This housing brings a hand-turned shaft through a vacuum wall. Datum: the wall's air-side face, on the shaft's axis.

- Wall: a 14 mm hole, 12 mm deep, with a 2 mm O-ring in a groove round its mouth, 19.6 mm outside. Three M3 threads on a 26 mm circle; the screws' heads are 5.5 mm.
- Shaft: 5.97 mm. Its collar, 2.5 mm thick, runs in the wall's hole, on the vacuum side.
- On the shaft, in a row: bush, seal, spacer, seal, bush. They need 8, 2.1, 7.8, 2.1 and 8 mm of bore. The bushes are 8.58 mm outside with 12 x 1 mm flanges at the outer ends. Seals have 1.5 mm cord.
- Knob hub: 12 mm across, starting 24.6 mm out. An M4 thumb screw must clamp it 30 mm out.

A forced knob can push the shaft outward with 1.3 kN. 40 a year.

Everything sits on one axis, so the housing is turned, in free-cutting 303. Spigot, sealing face and gland are cut in one chucking, because the seals depend on all three agreeing.

One 8.5 mm bore, 28 mm long, takes bushes, seals and spacer alike. Round a 5.97 mm shaft it leaves 1.27 mm for a 1.5 mm cord, a squeeze of 16%. The spigot enters the wall by only 6 mm. Bush flange, play and collar then reach 9.6 mm deep and clear the bottom of the hole, at 12 mm.

The flange is 34 mm across and 5 mm thick. Its flat underside closes the O-ring groove, and its three screws share the 1.3 kN at about 430 N each. The body is 20 mm across, so the screw heads just pass it.

Outward, a 12.2 mm well, 12 mm deep, surrounds the knob's hub. The M4 thread through its 3.9 mm wall, 30 mm out, carries the thumb screw.

CAD program (FreeCAD, mm):

```python
"""Adjuster housing."""

import math
import FreeCAD as App
import Part
from FreeCAD import Vector

FAR = Vector(0, 1, 0)
UP = Vector(0, 0, 1)
CLEAR = {2: 2.4, 3: 3.4, 4: 4.5, 5: 5.5, 6: 6.6}
LEAD_IN = 0.4


def sin(degrees):
    return math.sin(math.radians(degrees))


def cos(degrees):
    return math.cos(math.radians(degrees))


def polar(radius, degrees):
    return radius * cos(degrees), radius * sin(degrees)


GLAND_D = 8.5
HOUSING_SPIGOT_D = 14
HOUSING_SPIGOT_L = 6
HOUSING_FLANGE_D, HOUSING_FLANGE_T, HOUSING_PCD = 34, 5, 26
HOUSING_D, HOUSING_L, GLAND_END = 20, 34, 22
KNOB_HUB_D = 12
LOCK_Z = 30
LOCK_D = 4
HOUSING_SPOTS = [polar(HOUSING_PCD / 2, 120 * k) for k in range(3)]


def chamfered(profile):
    """The corners (r, z) of a turned profile; a third number is a chamfer at that corner."""
    corners = []
    for before, here, after in zip(profile[-1:] + profile[:-1], profile, profile[1:] + profile[:1]):
        if len(here) == 2:
            corners.append(here)
            continue
        for other in (before, after):
            share = here[2] / math.dist(here[:2], other[:2])
            corners.append((here[0] + share * (other[0] - here[0]), here[1] + share * (other[1] - here[1])))
    return corners


def turn(profile, degrees=360):
    """Revolves a profile about z."""
    points = [Vector(r, 0, z) for r, z in chamfered(profile)]
    section = Part.Face(Part.makePolygon(points + points[:1]))
    return section.revolve(Vector(0, 0, 0), UP, degrees)


HOUSING_PROFILE = [(GLAND_D / 2, -HOUSING_SPIGOT_L, LEAD_IN), (HOUSING_SPIGOT_D / 2 - 0.03, -HOUSING_SPIGOT_L, 0.5), (HOUSING_SPIGOT_D / 2 - 0.03, 0),
                   (HOUSING_FLANGE_D / 2, 0, 0.3), (HOUSING_FLANGE_D / 2, HOUSING_FLANGE_T, 0.3), (HOUSING_D / 2, HOUSING_FLANGE_T), (HOUSING_D / 2, HOUSING_L, 0.5),
                   (KNOB_HUB_D / 2 + 0.1, HOUSING_L, LEAD_IN), (KNOB_HUB_D / 2 + 0.1, GLAND_END), (GLAND_D / 2, GLAND_END, LEAD_IN)]

screws = [Part.makeCylinder(CLEAR[3] / 2, HOUSING_FLANGE_T, Vector(x, y, 0), UP) for x, y in HOUSING_SPOTS]
# The lock screw's hole starts 1 mm outside the housing and ends in the hub bore
lock_screw = Part.makeCylinder(LOCK_D / 2, (HOUSING_D - KNOB_HUB_D) / 2 + 0.5 + 1,
                               Vector(0, -HOUSING_D / 2 - 1, LOCK_Z), FAR)

housing = turn(HOUSING_PROFILE)
for hole in screws + [lock_screw]:
    housing = housing.cut(hole)

result = housing
Part.show(result)
```
